One frame must carry a toy helicopter's drive, 300,000 a year; the datum is the mast axis, x aft, z from the floor. It holds a 7 x 16 mm motor upright at x 8 from z 21.3, at up to 110 °C; a 1.5 mm rotor tube steadied up to z 52; 0.8 mm gear pins at (4.57, 3.14) and (3.83, -4.02); and a 7.5 x 17 x 12 mm cell ahead of the mast, stuck on by its back, which may swell. Gears fill z 15.3 to 20.5 (20.7 at the motor's axis; the second pin's own gear ends at z 18.4 and must be kept from rising), within 4.43 mm of the mast, 3.9 mm of each pin and 1.35 mm of the motor's axis, over a snap-on cover at z 15.1, whose two hooks catch the frame's upper edge, z 21.3, near (2.5, 7.5) and (8, -6.4); a 3.1 mm gear hub rises to z 22.5 and pushes up with 0.28 N. The cabin offers 1.3 mm posts along y at x 2.95, z 33 and x 11.9, z 17, between faces at y -0.75 and 0.75, and a screw at x -7, z 17 between faces at y 1.7 and 2.9. Round the mast the cabin's roof has a 3.5 mm hole at z 38.1 to 39, and the hood a 3.4 mm one at z 47.1 to 48.

Gears of this size need their centres held closely, so the motor, the tube and both pins sit in one moulding. I choose PA6 because it stands the motor's heat.

A 0.7 mm deck lies over the gears, with a skirt that follows them at 0.2 mm. The pins press into 0.76 mm holes in the deck. At the second pin a boss reaches down to z 18.5 and keeps its gear from rising. From the deck a slim tower rises to z 52 and guides the tube in two places: 2.2 mm long just above the deck, and 8 mm long at the top. Between them a side channel keeps the tube free. The gear hub pushes on a ring face at z 22.6, at about 0.05 MPa.

Six ribs grip the motor with 0.08 mm of interference, and a window in the seat lets in a drop of glue. The cell lies on a shelf against a back wall and can swell forward. Two eyes fit the cabin's posts, and a 1.2 mm ear takes the screw. One side core forms the channel, the window and these holes.

The model, in build123d:

```python
"""Gear frame."""

import functools
import math
from build123d import *

wall = 0.9
draft, bore_draft = 1.0, 0.6  # degrees
gap = 0.05  # between mouldings that lie on each other
tight = 0.04  # interference of a shaft or pin under its knurl
rib_tight = 0.08  # interference of the motor between the ribs of its seat
run = 0.15  # play of the rotor tube in the top of the tower, on the diameter
fine = 0.06  # play of a steel pin or shaft in its gauged bore, on the diameter
free = 0.1  # between faces that slide on each other
clear = 0.2  # play of a post in its eye, on the diameter
clear_d = 1.55
post_d = 1.3
ear_screw, ear_y = (-7, 17), (1.7, 2.9)
web_posts, web_y = [(2.95, 33), (11.9, 17)], 0.7
tube_d = 1.5
tower_top = 52
tower_tip_d = 2.8  # 2.4 leaves too thin a wall to fill
module = 0.3
pinion_teeth, wheel_teeth, small_teeth, output_teeth = 7, 24, 9, 28
profile_shift = {small_teeth: 0.25, output_teeth: -0.25}
wheel_w = 1
mid_level = 17.4
top_level = 18.9
tube_hub = (3.1, 3.6)
gear_pin_d = 0.8
gear_pin_l = 6.8
motor_x = 8
motor_d = 7
frame_wall, tooth_room = 0.7, 0.2
cover_top = 15.1
deck_z = 20.6
deck_top = 21.3
tower_d, tower_step, tower_foot, tower_slot = 3.6, 46.5, (4.7, 23.4), (24.8, 44)
channel_w, tower_room_d = 1.8, 3.4
motor_seat_d, motor_seat_top, seat_window, web_top, ear_w = 8.5, 28.5, (2.6, 22.8, 27), 35, 2.9
seat_ribs, seat_rib_d = 6, 0.8
cradle_x, cradle_w, cradle_top = (-8.4, -2.4), 11, 31.5  # a shelf and a back; the cell is taped to the back and swells freely toward the nose
spacer_d = 2.6
spacer_shift = 0.4
lobe_gap_w = 2  # joins the rooms of the second wheel and the pinion, where a wall would be too thin to fill


def lean(length, angle=draft):
    return length * math.tan(math.radians(angle))


def polar(radius, angle, about=(0, 0)):
    return (about[0] + radius * math.cos(math.radians(angle)), about[1] + radius * math.sin(math.radians(angle)))


def bearing(a, b):
    return math.degrees(math.atan2(b[1] - a[1], b[0] - a[0]))


def included(a, b, opposite):
    return math.degrees(math.acos((a * a + b * b - opposite * opposite) / (2 * a * b)))


def tip_r(teeth):
    return module * (teeth / 2 + 1 + profile_shift.get(teeth, 0))


mast_at, motor_at = (0, 0), (motor_x, 0)
output_centres = module * (small_teeth + output_teeth) / 2
first_angle = included(motor_x, output_centres, module * (pinion_teeth + wheel_teeth) / 2)
second_angle = first_angle - included(output_centres, output_centres, module * wheel_teeth)
first_at, second_at = polar(output_centres, first_angle), polar(output_centres, second_angle)
gear_places = [(mast_at, output_teeth), (first_at, wheel_teeth), (second_at, wheel_teeth), (motor_at, pinion_teeth)]
lobes = [(at, tip_r(teeth) + tooth_room) for at, teeth in gear_places]
UP = (0, 0, 1)
DOWN = (0, 0, -1)
LEFT = (0, -1, 0)
RIGHT = (0, 1, 0)
FAR = 30  # a cut that goes right through
BASE = (Align.CENTER, Align.CENTER, Align.MIN)


def level(z):
    return Plane.XY.offset(z)


def flank(y):
    """The plane at y, drawn in x and z."""
    return Plane.XZ.offset(-y)


def polygon(plane, points, inset=0):
    """A closed outline; a third number rounds that corner."""
    corners = [p[:2] for p in points]
    clockwise = sum(a[0] * b[1] - b[0] * a[1] for a, b in zip(corners, corners[1:] + corners[:1])) < 0
    with BuildSketch(plane) as sketch:
        Polygon(*corners[::-1 if clockwise else 1], align=None)
        for u, v, radius in (p for p in points if len(p) == 3):
            fillet(sketch.vertices().sort_by_distance((u, v, 0))[0], radius)
        if inset:
            offset(amount=-inset, kind=Kind.INTERSECTION)
    return sketch.sketch


def rectangle(plane, u0, u1, v0, v1):
    return polygon(plane, [(u0, v0), (u1, v0), (u1, v1), (u0, v1)])


def circles(plane, centres, d):
    with BuildSketch(plane) as sketch:
        with Locations(*centres):
            Circle(d / 2)
    return sketch.sketch


def cones(plane, centres, d, length, way, taper=draft):
    """Drafted pins that stand on the plane with diameter d and narrow along way."""
    with BuildPart() as part:
        with Locations([Plane(plane.from_local_coords(centre), z_dir=way).location for centre in centres]):
            Cone(d / 2, d / 2 - lean(length, taper), length, align=BASE)
    return part.part


def slot(plane, a, b, width):
    with BuildSketch(plane) as sketch:
        with Locations(((a[0] + b[0]) / 2, (a[1] + b[1]) / 2)):
            SlotCenterToCenter(math.dist(a, b), width, rotation=bearing(a, b))
    return sketch.sketch


def spacer_at(angle):
    return polar(output_centres + spacer_shift, angle)


def motor_bore():
    """Ribs centre the can; a drop of glue through the window runs between them and keeps it from turning when warm."""
    with BuildPart() as part:
        with BuildSketch(level(deck_top)):
            with Locations(motor_at):
                Circle((motor_d + free) / 2)
                with PolarLocations((motor_d - rib_tight + seat_rib_d) / 2, seat_ribs):
                    Circle(seat_rib_d / 2, mode=Mode.SUBTRACT)
        extrude(amount=motor_seat_top - deck_top)
    return part.part


def frame_windows():
    """What the side core forms in the gear frame."""
    with BuildPart() as part:
        extrude(slot(level(tower_slot[0]), mast_at, (0, -tower_d), channel_w), tower_slot[1] - tower_slot[0])
        extrude(rectangle(flank(frame_wall - motor_d / 2), motor_x - seat_window[0] / 2, motor_x + seat_window[0] / 2, *seat_window[1:]), 2 * wall, dir=LEFT)
        extrude(circles(flank(web_y + free), web_posts, post_d + clear), 2 * (web_y + free), dir=LEFT)
        extrude(circles(flank(ear_y[1]), [ear_screw], clear_d), ear_y[1] - ear_y[0], dir=LEFT)
    return part.part


@functools.cache
def make_gear_frame():
    (front, rear), end = cradle_x, cradle_w / 2
    ear_foot = ear_screw[1] - ear_w / 2
    with BuildPart() as part:
        for at, r in lobes:
            add(cones(level(deck_top), [at], 2 * (r + frame_wall), deck_top - cover_top, DOWN, bore_draft))
        extrude(rectangle(flank(ear_y[0]), ear_screw[0] - ear_w / 2, -output_centres / 2, ear_foot, deck_z), ear_y[1] - ear_y[0], dir=RIGHT)
        extrude(rectangle(flank(0), motor_x, web_posts[1][0] + ear_w / 2, ear_foot, deck_top), web_y, dir=LEFT, both=True)
        for at, r in lobes:
            add(cones(level(cover_top), [at], 2 * r + gap, deck_z - cover_top, UP, bore_draft), mode=Mode.SUBTRACT)
        extrude(slot(level(cover_top), second_at, motor_at, lobe_gap_w), deck_z - cover_top, taper=bore_draft, mode=Mode.SUBTRACT)
        extrude(circles(level(deck_z), [spacer_at(second_angle)], spacer_d), deck_z - mid_level - wheel_w - free, dir=DOWN)
        extrude(rectangle(level(deck_z), front, rear + wall, -end, end), deck_top - deck_z)
        extrude(circles(level(deck_top), [mast_at], tower_foot[0]), tower_foot[1] - deck_top)
        extrude(rectangle(level(deck_top), rear, rear + wall, -end, end), cradle_top - deck_top, taper=bore_draft)
        extrude(circles(level(deck_z), [motor_at], motor_seat_d), deck_top - deck_z)
        add(cones(level(deck_top), [motor_at], motor_seat_d, motor_seat_top - deck_top, UP, bore_draft))
        add(cones(level(deck_top), [mast_at], tower_d, tower_step - deck_top, UP, bore_draft))
        add(cones(level(tower_step), [mast_at], tower_tip_d + 2 * lean(tower_top - tower_step, bore_draft), tower_top - tower_step, UP, bore_draft))
        extrude(rectangle(level(web_top), 1, motor_x - motor_d / 2 - 2 * free, gap - web_y, web_y - gap), web_top - deck_top, dir=DOWN, taper=-bore_draft)
        add(motor_bore(), mode=Mode.SUBTRACT)
        extrude(circles(level(deck_z), [motor_at], 2 * lobes[3][1] - free), frame_wall + 1, mode=Mode.SUBTRACT)
        extrude(circles(level(deck_z), [mast_at], tower_room_d), top_level + tube_hub[1] + free - deck_z, mode=Mode.SUBTRACT)
        extrude(circles(level(deck_z), [mast_at], tube_d + fine), tower_slot[0] - deck_z, mode=Mode.SUBTRACT)
        extrude(circles(level(tower_slot[1]), [mast_at], tube_d + run), FAR, mode=Mode.SUBTRACT)
        extrude(circles(level(deck_top), [first_at, second_at], gear_pin_d - tight), gear_pin_l / 2, dir=DOWN, mode=Mode.SUBTRACT)
        add(frame_windows(), mode=Mode.SUBTRACT)
    return part.part


result = make_gear_frame()
```
